Please design the moving contact for a 250 A switch. Two identical ones face each other across a pole, share the current and turn together about a shaft through their middle, 45 degrees either way from level.

Fixed contacts are 3 mm plates lying between the two. Their edges are level, 17.5 mm above and below the shaft, and bevelled over the first 3.3 mm. The upper one runs right across, to 41.5 mm either way; the lower ones extend from 16.5 to 41.5 mm out. With the pair level, each edge needs 8 mm of air. Off the contacts, the pair must hold itself open so that each is pushed aside only 0.3 mm on entry.

The rotor grips the middle between two jaws, 15.2 mm apart and 27 mm long. A spring behind presses with 40 N toward each end. Arc plates limit the swing to 43 mm radius. The contact slides at each operation, greased, in indoor air. Quantity: 120,000 a year.

Each blade carries 125 A. In 3 mm ETP copper the 15 mm waist gives 45 mm², or 2.8 A/mm². Blanking and embossing in one die suits 120,000 a year, and silver keeps the sliding contact good.

The blade is 84 mm long, so its tips swing at 42 mm. It is 18.5 mm wide beside the jaws, whose ends locate its shoulders, and tapers to 10 mm at the tips. Its edge stays about 9.1 mm from the centreline at most, which leaves over 8 mm to the fixed edges.

A rib 0.6 mm high is embossed 34 mm from the centre at each end. At 45 degrees its middle is 24 mm up, well past the bevel. Its outer end touches first and parts last, which spares the inner end.

Two pips, 1.8 mm high, meet those of the facing blade and leave 2.4 mm between the ribs: 0.3 mm each short of the plate. At 17 mm from the centre they never reach the fixed contacts.

The part in build123d (millimetres):

```python
"""Blade."""

from build123d import *

BLADE_T, BLADE_L, BLADE_W, BLADE_TIP, WAIST, WAIST_L = 3, 84, 18.5, 10, 15, 27.4
PAD_AT, PAD_L, PAD_W, PAD_H = 34, 9, 3, 0.6  # embossed ribs: the outer end makes and breaks, the inner end carries
PIP_AT, PIP_D, PIP_H = 17, 4, 1.8  # keep the open blades apart


def mirrored(corners, sx=-1, sy=1):
    """Half an outline, closed by its mirror image."""
    return corners + [(sx * x, sy * y, r) for x, y, r in reversed(corners)]


def outline(corners):
    """A face through corners (x, y, radius)."""
    with BuildSketch() as sketch:
        with BuildLine():
            Polyline([c[:2] for c in corners], close=True)
        make_face()
        for x, y, r in corners:
            if r:
                fillet(sketch.vertices().sort_by_distance((x, y, 0))[0], r)
    return sketch.sketch


def waisted(length, tip, tip_r):
    """Outline of a blade or its spring: the waist lies between the rotor's jaws."""
    quarter = [(WAIST_L / 2, -WAIST / 2, 0.5), (WAIST_L / 2, -BLADE_W / 2, 0.8), (length / 2, -tip / 2, tip_r)]
    return mirrored(mirrored(quarter, 1, -1))


BLADE = waisted(BLADE_L, BLADE_TIP, 3)

with BuildPart() as blade:
    with BuildSketch():
        add(outline(BLADE))
    extrude(amount=BLADE_T)
    with BuildPart(mode=Mode.PRIVATE) as pad:
        with BuildSketch():
            SlotOverall(PAD_L + 2 * PAD_H, PAD_W + 2 * PAD_H)
        extrude(amount=-PAD_H, taper=45)
        fillet(pad.edges().group_by(Axis.Z)[0], 1)
    for z, mode in ((0, Mode.ADD), (BLADE_T, Mode.SUBTRACT)):  # each form has its pit on the back
        with Locations((-PAD_AT, 0, z), (PAD_AT, 0, z)):
            add(pad.part, mode=mode)
        with Locations((-PIP_AT, 0, z - PIP_H / 2), (PIP_AT, 0, z - PIP_H / 2)):
            Cylinder(PIP_D / 2, PIP_H, mode=mode)

result = blade.part
```
